Ten infrared reflective sensors look down at a floor line from inside a black plastic tub. The tub's underside is open at their pockets, and we want it closed against mop water without blinding them.

From the middle of the sensor row, the pockets are 8 x 12 mm, centred at ±7.5, ±22.5, ±37.5, ±52.5 and ±97 mm along the row. Two M4 screws pass upward through the tub on the same line, at ±72. The tub is 226 mm long, and its nearer long edge is 14 mm from the row.

The lenses sit 0.2 mm above the tub's underside, which is 8.8 mm from the floor. Staff will clean the part by letting the robot drive over a damp cloth. There is no load beyond that wiping and the screws. 30 a year.

One flat strip can cover all ten pockets and leaves a cloth only the two screw heads to pass over. Clear acrylic passes the sensors' near-infrared light and laser-cuts with a clean edge, so no tool is needed.

It is 1 mm thick. That keeps it close to the lenses and leaves 7.8 mm to the floor.

That gap defeats the cleaning we were asked for. A cloth 2 mm thick, flat on the floor, stays 5.8 mm below the strip, and a pad thick enough to reach it would catch on the robot's front skid, which is 5 mm above the floor. No strip cures that: one low enough for the cloth, under 2 mm from the floor, would strike a 3 mm door sill, which the robot has to cross. Nor should the skid go higher, as it catches the robot when someone leans on the tray. So cleaning by driving over a cloth is missed, and the lead engineer has to decide, before the strip is made, whether staff may wipe it by hand instead. This would reach it: with the robot switched off, they slide a flat stick, 3 mm thick and 400 mm long, in from the side along the row, topped with a soft damp sponge 6 mm thick. Flat on the floor that stands 9 mm high, so the strip squeezes the sponge by 1.2 mm. The screw heads, 2.2 mm high, leave 5.6 mm, and there the sponge squeezes to 2.6 mm.

The strip measures 220 x 22 mm. The pockets span 202 x 12 mm, so there is a 5 mm land along each side and 9 mm at each end for the glue that seals it. Its long edge stays 3 mm inside the tub's. The corners have a 3 mm radius. Two 4.5 mm holes let the M4 screws through, and their heads also hold the strip up.

CAD program (build123d, mm):

```python
"""Sensor window. Its top is glued under the pockets, close to the lenses. A cloth on the floor doesn't reach it.
Wiping it by hand, with a damp sponge on a flat stick, is for the lead engineer to agree.
The origin is below the middle of the tub, in the window's underside; the sensor row is at y = -11, and z points up."""

from build123d import *

LEFT, RIGHT = 1, -1
SIDES = (LEFT, RIGHT)
CLEAR = {3: 3.4, 4: 4.5, 5: 5.5, 6: 6.6, 8: 9, 10: 11}
AXLE_Y = 30
LINE_BOARD = (220, 44)
LINE_Y = AXLE_Y - 115
LINE_SCREWS = 72
LINE_ROW = 11
SENSOR_H = 7
SHROUD_STRIP = (16, SENSOR_H + 0.2)
WINDOW_T = 1


def punch(points, d):
    """Round holes in the open sketch."""
    with Locations(*points):
        Circle(d / 2, mode=Mode.SUBTRACT)


LINE_POSTS = [(s * LINE_SCREWS, LINE_Y - LINE_ROW) for s in SIDES]
SHROUD_HOLES = [(x, -LINE_ROW) for x, y in LINE_POSTS]

with BuildPart() as part:
    with BuildSketch():
        with Locations((0, -LINE_ROW)):
            RectangleRounded(LINE_BOARD[0], SHROUD_STRIP[0] + 6, 3)
        punch(SHROUD_HOLES, CLEAR[4])
    extrude(amount=WINDOW_T)

result = part.part
```
